A 42 mm square stepper motor of 0.5 kg and 0.65 N m has to be fixed to an actuator's housing whose own bolt heads lie on a 28 mm square, right where the motor's screws would go. The housing's rear face is zero: it has a 22 mm bore and four M3 threads, 7 mm deep, spaced 31 mm across and 9 mm up. The motor has a 21.97 mm pilot, 2 mm long, and two M3 screws on a diagonal of a 31 mm square, reaching 4.5 mm past its front face, while a 16 mm coupling on its shaft must find its way through to the screw as the motor is slid on. Neighbouring machines leave 48 x 48 mm, no thrust arrives here, and 3,000 a year are wanted.

The motor's screws cannot reach the housing, so the plate takes one pattern on each side. Four M3 screws hold it to the housing, and two M3 threads receive the motor.

Six millimetres of thickness is enough for both. The motor's screws engage over 4.5 mm, nine turns, and stop 1.5 mm short of the housing. The four M3 heads sink into recesses 3.3 mm deep, which leaves 2.7 mm under them and a flat face for the motor. At 0.65 N m each motor screw sees only about 15 N sideways.

A 21.97 mm spigot in front and a 22 mm register behind, 2.3 mm deep, keep the motor in line. Between them the bore is 17 mm, 0.5 mm clear of the coupling all round, so it guides the coupling blind onto the screw.

I mill it from 6061-T6, with the outline matched to the motor. Spigot and holes come from the front; the register and the recesses for the screw heads follow after turning it over.

CAD program (build123d, mm):

```python
"""Motor plate."""

from build123d import *

LEAD_IN = 0.5  # chamfer where the coupling enters the 17 mm bore
EDGE = 0.3  # chamfer of the spigot, the register and the outline's front edge
SPIGOT_PLAY = 0.03  # taken off every spigot
SPIGOT = 2  # length of the plate's spigot and of the motor's pilot
REGISTER_DEPTH = SPIGOT + 0.3
M3 = 3
M3_CLEAR = 3.4
CORNER_BLEND = 3
PLATE = 6
PLATE_BORE = 17  # guides the coupling onto the screw
PLATE_SCREWS = (31, 9)  # spacing across and up
PLATE_HOLES = [(sx * PLATE_SCREWS[0] / 2, sy * PLATE_SCREWS[1] / 2) for sx, sy in ((1, 1), (-1, 1), (-1, -1), (1, -1))]
PLATE_RECESS_D = 6
PLATE_RECESS = 3.3
MOTOR_WIDTH, MOTOR_CORNER_D, MOTOR_PITCH, PILOT_D = 42, 53, 31, 22
ON_BASE = (Align.CENTER, Align.CENTER, Align.MIN)
CUT = Mode.SUBTRACT


def cylinder(d, z0, z1, mode=Mode.ADD):
    """A round feature from z0 to z1, on the axis or at each open location."""
    with Locations((0, 0, z0)):
        Cylinder(d / 2, z1 - z0, align=ON_BASE, mode=mode)


def rims(builder, *circles):
    """The circular edges given as (diameter, z)."""
    round_edges = builder.edges().filter_by(GeomType.CIRCLE)
    return [e for e in round_edges for d, z in circles if abs(e.radius - d / 2) < 1e-4 and abs(e.arc_center.Z - z) < 1e-4]


def square(pitch):
    """The corners of a bolt square; the first two and the last two lie on a diagonal."""
    return [(sx * pitch / 2, sy * pitch / 2) for sx, sy in ((1, 1), (-1, -1), (-1, 1), (1, -1))]


def outline(width, corner_d):
    """A square whose corners are cut by a circle and blended."""
    with BuildSketch() as shape:
        Rectangle(width, width)
        Circle(corner_d / 2, mode=Mode.INTERSECT)
        fillet(shape.vertices(), CORNER_BLEND)
    return shape.sketch


spigot = PILOT_D - SPIGOT_PLAY
with BuildPart() as plate:
    extrude(outline(MOTOR_WIDTH, MOTOR_CORNER_D), amount=PLATE)
    chamfer(plate.edges().group_by(Axis.Z)[0], EDGE)
    cylinder(spigot, -SPIGOT, 0)
    cylinder(PLATE_BORE, -SPIGOT, PLATE, CUT)
    cylinder(PILOT_D, PLATE - REGISTER_DEPTH, PLATE, CUT)
    chamfer(rims(plate, (spigot, -SPIGOT), (PILOT_D, PLATE)), EDGE)
    chamfer(rims(plate, (PLATE_BORE, PLATE - REGISTER_DEPTH)), LEAD_IN)
    with Locations(*PLATE_HOLES):
        cylinder(M3_CLEAR, 0, PLATE, CUT)
        cylinder(PLATE_RECESS_D, PLATE - PLATE_RECESS, PLATE, CUT)
    with Locations(*square(MOTOR_PITCH)[:2]):
        cylinder(M3, 0, PLATE, CUT)

result = plate.part
```
